Please design the lid over a robot vacuum's dust bin. It opens 90° by hand and stays open.

Datum: centre of the round opening, top face of the surrounding plate.
- Opening: radius 93.6, with a straight front edge 75.8 ahead, rounded 0.8. The plate is 2 thick, and the closed lid lies on the deck right under it. Behind the opening, a finger recess 4 deep in the plate reaches 17 past the rim.
- Hinge: beds for 4 mm pins, under the plate, on an axis 84 ahead and 4.1 down. Each bed is 28.6 long, centred 33 to either side, with a gap 20.6 wide in its middle, which reaches 13.2 behind the axis.
- Closure: two magnets, 5 x 2, lie in the deck 45 to either side and 72 behind, top faces 4.2 down, at the bottom of recesses 8.4 wide.
- The bin's top is 5 down. Its seals push up with 2.7 N; hold it 25 ahead, 30 to either side.
- A circuit board lies 20.4 down near the hinge. Keep within 10 above the plate.

Household use, visible surface. 50,000 a year.

The hinge axis lies under the plate, 8.2 mm ahead of the opening's edge, so a straight hinge arm would hit that edge. Two goose-necks go round it. Their inner radius is 9, and the farthest point of the rounded edge is 8.9 from the axis. Each neck is 3.6 thick and 18 to 20 wide, with 4 mm pins on both sides. Ribs lead its load into a raised bonnet; open, the lid leans past its hinge.

The skin is 2 mm of ABS, measured upright (1.5 through the steep sides of the scoop), injection-moulded in a polished cavity for gloss. Its radius of 93 leaves 0.6 round the rim. The necks' sides lean 3°, because the mould halves shut along them.

Two ribs reach down to the bin's top. Its 2.7 N acts 59 mm from the hinge and the magnets 156 mm, so they need 2.7 × 59 / 156 = 1.0 N in total. Bosses under the skin seat a 5 x 2 magnet over each one in the deck, 0.2 away.

CAD program (build123d, mm):

```python
"""Lid. The brief's datum lies at (0, 11, 70); the robot's nose points to -y, its left side is +x and up is +z."""

import functools
import math
from build123d import *

draft_angle = 0.55
shut_angle = 3  # the lean of edges along which the mould's halves shut on each other
deck = 68
top = 70
lid_r, lid_y, lid_front = 93, 11, -64
bonnet_h, scoop_depth = 5.5, 3.8
hinge_y, hinge_z, hinge_x, hinge_d, neck_r, neck_w, neck_t = -73, 65.9, 33, 4, 9, 20, 3.6
magnet_at = (45, 83)
magnet_d = 5
magnet_h = 2
slot_y = -18
bin_top = 65
LOW = (Align.CENTER, Align.CENTER, Align.MIN)


def pair(*places):
    """The places and their mirror images on the robot's right side."""
    return [(side * x, y) for x, y in places for side in (1, -1)]


def outline(*corners):
    """A polygon; a corner's third number is its radius."""
    with BuildSketch() as s:
        Polygon(*[c[:2] for c in corners], align=None)
        for x, y, *radius in corners:
            if any(radius):
                fillet(s.vertices().sort_by_distance((x, y, 0))[0], radius[0])
    return s.sketch


def oblong(x0, x1, y0, y1, radius=0):
    with BuildSketch() as s:
        with Locations(((x0 + x1) / 2, (y0 + y1) / 2)):
            Rectangle(abs(x1 - x0), abs(y1 - y0))
        if radius:
            fillet(s.vertices(), radius)
    return s.sketch


def both(sketch):
    """The sketch and its mirror image across the robot's middle."""
    with BuildSketch() as s:
        add(sketch)
        mirror(about=Plane.YZ)
    return s.sketch


def mirror_image(shape):
    return shape.mirror(Plane.YZ)


def prism(sketch, z0, z1, mode=Mode.ADD, lean=draft_angle, edge=0):
    """The sketch, true at z0, drawn up or down to z1 with draft: it narrows on the way. edge: the radius round its far end."""
    solids = []
    for face in sketch.faces():
        with BuildPart() as p:
            extrude(face, abs(z1 - z0), dir=(0, 0, 1))
            if lean and abs(z1 - z0) > 2.5:
                draft(p.faces().filter_by(lambda f: abs(f.normal_at().Z) < 0.5), Plane.XY, lean)
            if edge:
                fillet(p.edges().group_by(Axis.Z)[-1], edge)
            if z1 < z0:
                mirror(about=Plane.XY, mode=Mode.REPLACE)
        solids.append(Pos(0, 0, z0) * p.solid())
    return add(solids, mode=mode)


def posts(places, d, z0, z1, mode=Mode.ADD, lean=draft_angle):
    """Round bosses, d across at z0 and narrowing toward z1."""
    tip = d - 2 * abs(z1 - z0) * math.tan(math.radians(lean))
    with Locations(*[(x, y, min(z0, z1)) for x, y in places]):
        if lean and abs(z1 - z0) > 2.5:
            Cone(*((d / 2, tip / 2) if z1 > z0 else (tip / 2, d / 2)), abs(z1 - z0), align=LOW, mode=mode)
        else:
            Cylinder(d / 2, abs(z1 - z0), align=LOW, mode=mode)


def holes(places, d, z0, z1, lean=0):
    posts(places, d, z0, z1, Mode.SUBTRACT, lean)


def block(x0, x1, y0, y1, z0, z1, mode=Mode.ADD, lean=draft_angle):
    return prism(oblong(x0, x1, y0, y1), z0, z1, mode, lean)


def across(sketch, x0, x1, mode=Mode.ADD):
    """A side profile (y, z) drawn from x0 to x1."""
    return extrude(Plane.YZ.offset(x0) * sketch, x1 - x0, dir=(1, 0, 0), mode=mode)


def lid_plan(more=0.0):
    with BuildSketch() as s:
        with Locations((0, lid_y)):
            Circle(lid_r + more)
        add(oblong(-100, 100, lid_front - 1.4 * more, 120), mode=Mode.INTERSECT)
    return s.sketch


def ease(t):
    t = min(max(t, 0), 1)
    return t * t * (3 - 2 * t)


def bonnet_line(y, z):
    """The lid's cross section at y: flat wings, a raised bonnet and the scoop down its middle."""
    run, ramp = (y - lid_front) / (lid_y + lid_r - lid_front), min(max((y - lid_front + 1) / 22, 0), 1)
    rise = bonnet_h * math.sin(ramp * math.pi / 2) ** 1.3 * (1 - ease((y + 42) / 152))
    sunk = scoop_depth * ease((y + 47) / 11) * (1 - ease((y + 40) / 125))
    foot, crest, brim, bed = (68 - 26 * run) - 12 * (1 - ease(ramp * 1.4)), 46 - 13 * run, 22.5 - 4 * run, 15
    heights = [(bed, rise - sunk), (brim, rise), (crest, rise), (foot, 0), (lid_r + 3, 0)]
    knots = [Vector(-x, y, z + h) for x, h in reversed(heights)] + [Vector(x, y, z + h) for x, h in heights]
    bend = lambda a, b: Vector((b.X - a.X) / 3, 0, 0)
    return [Edge.make_bezier(a, a + bend(a, b), b - bend(a, b), b) for a, b in zip(knots, knots[1:])]


@functools.cache
def lid_skin(z0, z1):
    """The layer between two copies of the lid's surface, whose wings lie at z0 and z1."""
    sections = []
    for y in range(lid_front - 1, lid_y + lid_r + 5, 4):
        upper, lower = bonnet_line(y, z1), bonnet_line(y, z0)
        sections.append(Wire([*upper, Edge.make_line(upper[-1] @ 1, lower[-1] @ 1), *lower, Edge.make_line(lower[0] @ 0, upper[0] @ 0)]))
    return Solid.make_loft(sections)


def neck_width(mode=Mode.INTERSECT):
    """The room between the leaning sides of the left hinge's neck."""
    block(hinge_x - neck_w / 2, hinge_x + neck_w / 2, -80, -55, top, 50, mode, shut_angle)


@functools.cache
def make_lid():
    with BuildPart() as p:
        add(lid_skin(deck, top))
        prism(lid_plan(), 60, 80, Mode.INTERSECT, 0)
        # Goose-neck hinges, each with two ribs that lead its load into the bonnet
        outer, back = neck_r + neck_t, deck - hinge_z
        with BuildSketch() as side:
            with Locations((hinge_y, hinge_z)):
                Circle(outer)
                Circle(neck_r, mode=Mode.SUBTRACT)
            add(oblong(hinge_y, -50, 40, hinge_z), mode=Mode.INTERSECT)
            add(outline((hinge_y - back, hinge_z), (hinge_y - 1.5, hinge_z - outer, 1), (hinge_y, hinge_z - outer), (hinge_y + back, hinge_z - neck_r - 1), (hinge_y + back, hinge_z)))
            add(oblong(hinge_y + neck_r, hinge_y + outer, hinge_z, deck + 1.6))
        with BuildPart() as neck:
            across(side.sketch, hinge_x - neck_w, hinge_x + neck_w)
            neck_width()
            with Locations(Pos(hinge_x, hinge_y, hinge_z) * Rot(0, 90, 0)):
                Cylinder(hinge_d / 2, neck_w + 8)
            with BuildPart():
                for x in (hinge_x - neck_w / 2 + 1.5, hinge_x + neck_w / 2 - 1.5):
                    block(x - 0.6, x + 0.6, -65, -20, top + bonnet_h, deck)
                across(outline((-61, deck + 0.3), (-40, deck + 0.3), (-26, 74.2), (-44, 74.4), (-50, 73.6), (-55, 72.1), (-61, 69.5)), 0, 60, Mode.INTERSECT)
        add([neck.part, mirror_image(neck.part)])
        # Seats for the magnets, and ribs that hold the bin down on its seals
        posts(pair(magnet_at), magnet_d + 2.3, deck + 0.5, deck - magnet_h)
        holes(pair(magnet_at), magnet_d + 0.1, deck, deck - magnet_h)
        prism(both(oblong(29.4, 30.6, slot_y - 2, slot_y + 10)), deck + bonnet_h, bin_top)
    return p.part


result = make_lid()
```
